Design a cushion that centres a battery pack in a pipe of 102.3 mm bore. The pack is 64 mm along x, 69 mm along y, with 4 mm corners, and weighs 0.73 kg. One piece serves the +y side; the same piece turned by 180 degrees serves the other. Two levels on each of two packs make eight a buoy, 400 a year.

Take the pipe's axis as datum. On its way down, the pack passes two stubs lying along x, 33.4 mm in diameter, with tips 36 mm from the axis. A wall rib, with its twin opposite, occupies the space outside the points (-31.2, 36.0) and (-41.7, 21.6). Three motor leads run to it from the stub on its side, all beyond x = -36 mm; the twin has the same. Another rib, 6 mm wide, reaches in to 45 mm from the axis at 245 degrees. A 3 mm cord and two leads run up the middle of the pack's y face, within 6.5 mm of centre and 3.5 mm deep.

It must go in and out by hand, yet stay put.

The cushion must grip the bore yet slide, so I cut it from 10 mm closed-cell foam with the laser; the outline then costs no tooling. Its outer radius is 52 mm against the bore's 51.15 mm, a squeeze of 0.85 mm that holds the pack without play.

The inside follows the pack. The piece starts at y = 18 mm, which clears the stub's 16.7 mm radius by 1.3 mm. On the -x side everything beyond x = -28 mm is cut away, so the first rib passes with 3.2 mm to spare. The +x side keeps its full arm, which reaches round the pack's flank and locates it sideways. Turned by 180 degrees, the second piece supports the opposite flank.

A 14 mm notch at 65 degrees, which comes to 245 degrees on the turned piece, passes the narrow rib and leaves nearly 5 mm of foam behind it. A recess 14 mm wide and 3.5 mm deep keeps cord and leads flat on the pack. Double-sided tape fixes the piece to the pack.

The model, in build123d:

```python
"""Battery collar. One half of a collar: the two slots that pass the stubs part it from the other."""

from math import cos, radians, sin
from build123d import *

PIPE_BORE = 102.3
SLING_RIB = 245
FOAM_D, FOAM_SLOT, FOAM_NOTCH_D = 104, 36, 14  # the foam is squeezed in the bore; its slots pass the stubs, its notches the sling's rib
FOAM_RELIEF_X = 28  # beyond this it is cut away on one side of each slot, and passes the lead ribs and the motor leads
PACK_X = 64
PACK_Y = 69
PACK_R = 4
COLLAR_T = 10
COLLAR_WAY_W = 14
COLLAR_WAY_DEPTH = 3.5
CORD_D = 3  # the sling that draws out packs, pad and trim bag together


def polar(radius, angle, centre=(0, 0)):
    return centre[0] + radius * cos(radians(angle)), centre[1] + radius * sin(radians(angle))


FOAM_NOTCHES = [polar(PIPE_BORE / 2, SLING_RIB + turn) for turn in (0, 180)]

with BuildPart() as collar:
    with BuildSketch():
        Circle(FOAM_D / 2)
        with Locations((0, FOAM_SLOT / 2)):
            Rectangle(FOAM_D, FOAM_D, align=(Align.CENTER, Align.MIN), mode=Mode.INTERSECT)
        RectangleRounded(PACK_X, PACK_Y, PACK_R, mode=Mode.SUBTRACT)
        RectangleRounded(COLLAR_WAY_W, PACK_Y + 2 * COLLAR_WAY_DEPTH, CORD_D / 2, mode=Mode.SUBTRACT)  # holds sling and leads flat on the pack
        with Locations(FOAM_NOTCHES):
            Circle(FOAM_NOTCH_D / 2, mode=Mode.SUBTRACT)
        with PolarLocations(FOAM_RELIEF_X, 2):
            Rectangle(FOAM_D, FOAM_D, align=(Align.MIN, Align.MAX), mode=Mode.SUBTRACT)
    extrude(amount=COLLAR_T)

result = collar.part
```
